Design the back of a camera head that tilts by hand from level to straight down. From the tilt axis, the head's open rim lies 2.5 mm behind; it is 19.9 mm wide and 15.1 mm high with 3 mm corners and 1.1 mm ABS walls. A flat cable, 12.5 mm wide, leaves straight back at axis height. The head turns in a fixed yoke, whose rear wall is 10.9 mm behind the axis. A ledge in front of that wall has its top 4.3 mm below the axis and its front edge 7.55 mm behind it, and the level position has to end there. A thumb may lift the camera's face, 10.7 mm ahead of the axis, with 20 N. The yearly number is 100,000.

The lid closes the head and also acts as its stop at level. It is injection moulded in black ABS, so solvent cement can join it to the housing.

The plate is 1.9 mm thick, rounded at the back, and hollowed by 0.8 mm to keep the wall near 1.1 mm. Two lips reach 1.4 mm into the housing with 0.1 mm of play and set the lid square while the cement dries. A 13 x 1.2 mm slot passes the cable.

Two lugs reach back to 8.5 mm from the axis, with their undersides 4.3 mm below it, so they land on the ledge within about half a degree of level. Their corners swing at 9.5 mm and clear the yoke's wall.

A 20 N lift gives 20 x 10.7 / 8 = 27 N on the ledge, or 13 N a lug. At the root, 4 mm wide and 2.4 mm high, that is about 12 MPa.

The plate that carries the lugs is too weak as drawn: it is hollowed to 1.1 mm there, and the slot leaves it free above. A strip as wide as a lug, with the load 4.15 mm behind its middle, sees 13 x 4.15 x 6 / (4 x 1.1²) = 67 MPa, and ABS yields at about 40 MPa. The rim beside the lug takes a share, but not one to count on. Before the lid is made, the hollow must end above the slot, so that the plate keeps its full 1.9 mm below it; the same strip then sees 13 x 4.55 x 6 / (4 x 1.9²) = 25 MPa.

The model, in CadQuery:

```python
"""Camera lid."""

import cadquery as cq

WALL = 1.1  # moulded shells
DRAFT = 1.0
PLAY = 0.1  # between mouldings that meet
HEAD_W = 19.9
HEAD_H = 15.1
HEAD_R = 3
HEAD_SEAM = 2.5
HEAD_BACK = 4.4
STOP_Z = -4.3
CABLE_SLOT = 13  # passes the 12.5 mm end of a 24-way flat cable


def rounded(w, h, r):
    return cq.Sketch().rect(w, h).vertices().fillet(r)


# "ZX" outlines are in z and x, drawn out toward +y
lid = (
    cq.Workplane("ZX", origin=(0, HEAD_SEAM, 0))
    .placeSketch(rounded(HEAD_H, HEAD_W, HEAD_R))
    .extrude(HEAD_BACK - HEAD_SEAM, taper=DRAFT)
    .faces(">Y")
    .edges()
    .fillet(1.7)
)
cavity = (
    cq.Workplane("ZX", origin=(0, HEAD_SEAM, 0))
    .placeSketch(rounded(HEAD_H - 4.6, HEAD_W - 5, 1))
    .extrude(HEAD_BACK - WALL - HEAD_SEAM, taper=DRAFT)
)
lid = lid.cut(cavity)

# locating lips and stop lugs
lip_in = HEAD_H / 2 - 2.3
lip_out = HEAD_H / 2 - WALL - PLAY
lip_z = (lip_in + lip_out) / 2
lips = (
    cq.Workplane("XZ", origin=(0, HEAD_SEAM, 0))
    .pushPoints([(0, lip_z), (0, -lip_z)])
    .rect(12, lip_out - lip_in)
    .extrude(1.4, taper=DRAFT)
)
lug_y = HEAD_BACK - 0.6
lug = (
    cq.Workplane("ZX", origin=(0, lug_y, 0))
    .moveTo(STOP_Z + 1.3, 5.8)
    .rect(2.6, 4)
    .workplane(offset=8.5 - lug_y)
    .moveTo(STOP_Z + 0.675, 5.8)
    .rect(1.25, 3.8)
    .loft(ruled=True)
)
lid = lid.union(lips).union(lug).union(lug.mirror("YZ"))

slot = cq.Workplane("ZX").placeSketch(rounded(1.2, CABLE_SLOT, 0.5)).extrude(6)
result = lid.cut(slot)
```
